On top of a quadcopter, this part carries a 1.15 kg battery pack, 178 x 50 x 72 mm, which is strapped on, shifted by up to 4 mm to trim the balance and changed after every flight. Taking the hub's centre as datum with the nose to -x, it rests on four M3 posts at (±66, ±45), the pack is centred at x = 11, two 20 mm wide straps go round pack and deck at x = ±30, and a power socket with a 25 x 12.5 mm body and M3 screws at y = ±18 stands upright at x = 128. Landings load the pack with 150 N, plugging in pushes the socket down with 50 N, a receiver's stem stands ahead of x = -90, and the yearly need is 20.

A flat plate does all of this, so I laser-cut it from 1.5 mm aluminium 7075-T6 and anodise it. It is 228 mm long and 106 mm wide at the posts, and ends at x = -78, clear of the receiver's stem.

Between the posts it waists in to 80 mm, and two 26 x 34 mm windows under the pack save weight. Midway, where the bending peaks, 46 mm of metal is left beside the window. If all 150 N were spread over the 132 mm span, the moment would be 2.5 N m and the stress 143 MPa, well inside what 7075 takes.

Plugging in bends the tail by 50 N x 62 mm = 3.1 N m at the rear posts, about 83 MPa. The socket's opening is 26 x 13.5 mm, half a millimetre clear all round.

The strap slots are 25 x 4 mm and centred 26 mm from the middle line, so that the webbing runs straight down the pack's sides.

The part in CadQuery (millimetres):

```python
"""Battery deck."""

import cadquery as cq

PLATE = 1.5
CUT_CLEAR = 3.4
WINDOW_R = 4
DECK_POSTS = (132, 90)
DECK_OUTLINE = [(150, 24), (104, 30), (76, 53), (56, 53), (44, 40), (-44, 40), (-56, 53), (-78, 53)]
DECK_WINDOW, DECK_WINDOWS_X = (26, 34), (-54, 0)
PACK = (178, 50, 72)
STRAP_PITCH = 60
STRAP_SLOT = (23, 4)
INLET_X = 128
INLET_SCREWS = 36
INLET_PLAY = 1
QS8 = (25, 12.5)


def corners(length, width, x=0):
    return [(x + i * length / 2, j * width / 2) for i in (-1, 1) for j in (-1, 1)]


def both_sides(half):
    return half + [(x, -y) for x, y in reversed(half)]


inlet = (
    cq.Workplane("XY")
    .center(INLET_X, 0)
    .rect(QS8[1] + INLET_PLAY, QS8[0] + INLET_PLAY)
    .extrude(PLATE)
    .edges("|Z")
    .fillet(INLET_PLAY)
)

deck = (
    cq.Workplane("XY")
    .polyline(both_sides(DECK_OUTLINE))
    .close()
    .extrude(PLATE)
    .pushPoints([(x, 0) for x in DECK_WINDOWS_X])
    .rect(*DECK_WINDOW)
    .cutThruAll()
    .edges("|Z")
    .fillet(WINDOW_R)
    .cut(inlet)
)

deck = (
    deck.pushPoints(corners(STRAP_PITCH, PACK[1] + 2))
    .slot2D(STRAP_SLOT[0] + 2, STRAP_SLOT[1])
    .cutThruAll()
    .pushPoints(corners(*DECK_POSTS) + [(INLET_X, INLET_SCREWS / 2), (INLET_X, -INLET_SCREWS / 2)])
    .circle(CUT_CLEAR / 2)
    .cutThruAll()
)

result = deck
```
